A small motor lies on the floor board of a toy car and must not creep, because its pinion drives a gear without any adjustment. This piece locates its shaft end.

Datum: top of the floor, under the motor's axis. The axis is 7.5 mm up. The motor is 20 mm wide and 15 mm high; its front face has a round bearing boss, 6 mm across and 1.6 mm high, with a 2 mm shaft through it. The floor is 2.5 mm thick and offers a slot of 5.9 × 2.4 mm, square to the shaft, its middle 1.25 mm in front of the motor's face. The pinion starts 5.1 mm from that face.

Tooth load is 0.2 N at most. The piece goes on the motor first, by hand, and both are then set down into the floor. Dry use. 20,000 a year.

The slot asks for a board about 2.5 mm thick, and laser-cut plywood of that thickness suits the rest too: it covers the 1.6 mm boss and still leaves 2.6 mm to the pinion.

The hole has to hold the boss without play yet go on by hand. It is 6.3 mm round, with three flats that lie on a 5.9 mm circle. Only the flats touch, 0.1 mm tight, so the wood gives at three places and not all round.

Below the hole more than 4 mm of wood remains above the floor. A tab 6 mm long reaches through the floor, 0.1 mm tight both ways, with its end chamfered by 0.4 mm. The plate is 16.4 × 15.6 mm, about as high as the motor, and its top corners are rounded to 2 mm.

The part in build123d (millimetres):

```python
"""Shaft plate, drawn lying flat: y = 0 is the top of the floor, y points up, and x = 0 is under the motor's axis."""

from build123d import *

PLY = 2.5  # set to each batch of sheet as measured
GRIP = 0.1  # the circle of the flats is so much smaller than the boss, as the floor's slot is than the tab
LEAD_IN = 0.4  # chamfer on the end of the tab
MOTOR_FLAT = 15
FRONT_BOSS_D = 6
PLATE_W, PLATE_H, PLATE_R, PLATE_TAB = 16.4, 15.6, 2, 6
BOSS_PLAY, BOSS_FLATS = 0.3, 3  # each hole clears its boss but for the flats, which grip it


def tab(length):
    """A tab that stands on y = 0 and reaches through one board."""
    with BuildSketch(mode=Mode.PRIVATE) as tongue:
        Rectangle(length, 2 * PLY)
        chamfer(tongue.vertices().group_by(Axis.Y)[-1], LEAD_IN)
    return tongue.sketch


boss_d = FRONT_BOSS_D

with BuildSketch() as seat:
    Circle((boss_d + BOSS_PLAY) / 2)
    RegularPolygon((boss_d - GRIP) / 2, BOSS_FLATS, major_radius=False, rotation=90, mode=Mode.INTERSECT)
with BuildPart() as plate:
    with BuildSketch() as outline:
        Rectangle(PLATE_W, PLATE_H, align=(Align.CENTER, Align.MIN))
        fillet(outline.vertices().group_by(Axis.Y)[-1], PLATE_R)
        add(tab(PLATE_TAB), rotation=180)
        with Locations((0, MOTOR_FLAT / 2)):
            add(seat.sketch, mode=Mode.SUBTRACT)
    extrude(amount=PLY)

result = plate.part
```
